At one end of a lift table's base, a cross member takes the thrust of the hydraulic ram. From its middle, two plates that hold the ram's foot sit at 35 mm to each side and push it outward with 14 kN and down with 7.6 kN in all; two hinge blocks at 225 mm pull it inward with 7 kN and up with 2.7 kN each. Side rails 30 mm wide and 60 mm high butt against its inner face at 295 mm to each side and are welded all round. A steel bar 320 x 50 x 30 mm is to lie inside, against the inner wall, and must bend together with the member. We build 1,000 bases a year, each with one.

The member has to be hollow for the bar and as high as the rails, which leads to 60 x 40 x 4 tube in S355, sawn to 640 mm. Its inside measures 52 x 32 mm, so the bar slides in with 2 mm of play each way. The ends stand 10 mm past the rails, which leaves room for the outer welds.

Four 20 mm holes in the inner wall, at 80 and 140 mm from the middle, are for plug welds that tie the bar to the tube. They lie between the ram's plates and the hinge blocks, clear of both.

The thrust bends the tube with 7 kN × 190 mm = 1.33 kNm. At its weakest section, through one of two 20 mm holes in the outer wall, the tube alone would see about 215 MPa. With the bar it is about 115 MPa, and the vertical load adds less than 40.

CAD program (CadQuery, mm):

```python
"""Base hinge tube."""

import cadquery as cq

HEAVY = (40, 60, 5, 6)
BASE_END = (40, 60, 4, 6)
PLUG_WELD_D, PLUG_WELDS = 20, (-140, -80, 80, 140)
END_W = HEAVY[0]
BASE_W = 640
END_HOLE_D, END_HOLES = 20, (-8, 24)


def make_tube(section, length):
    w, h, wall, r = section
    outer = cq.Workplane("XY").box(length, w, h).edges("|X").fillet(r)
    inner = (
        cq.Workplane("XY")
        .box(length, w - 2 * wall, h - 2 * wall)
        .edges("|X")
        .fillet(r - wall)
    )
    return outer.cut(inner)


result = (
    make_tube(BASE_END, BASE_W)
    .copyWorkplane(cq.Workplane("XZ"))
    .pushPoints([(x, 0) for x in END_HOLES])
    .circle(END_HOLE_D / 2)
    .cutBlind(-END_W)
    .copyWorkplane(cq.Workplane("XZ"))
    .pushPoints([(x, 0) for x in PLUG_WELDS])
    .circle(PLUG_WELD_D / 2)
    .cutBlind(END_W)
)
```
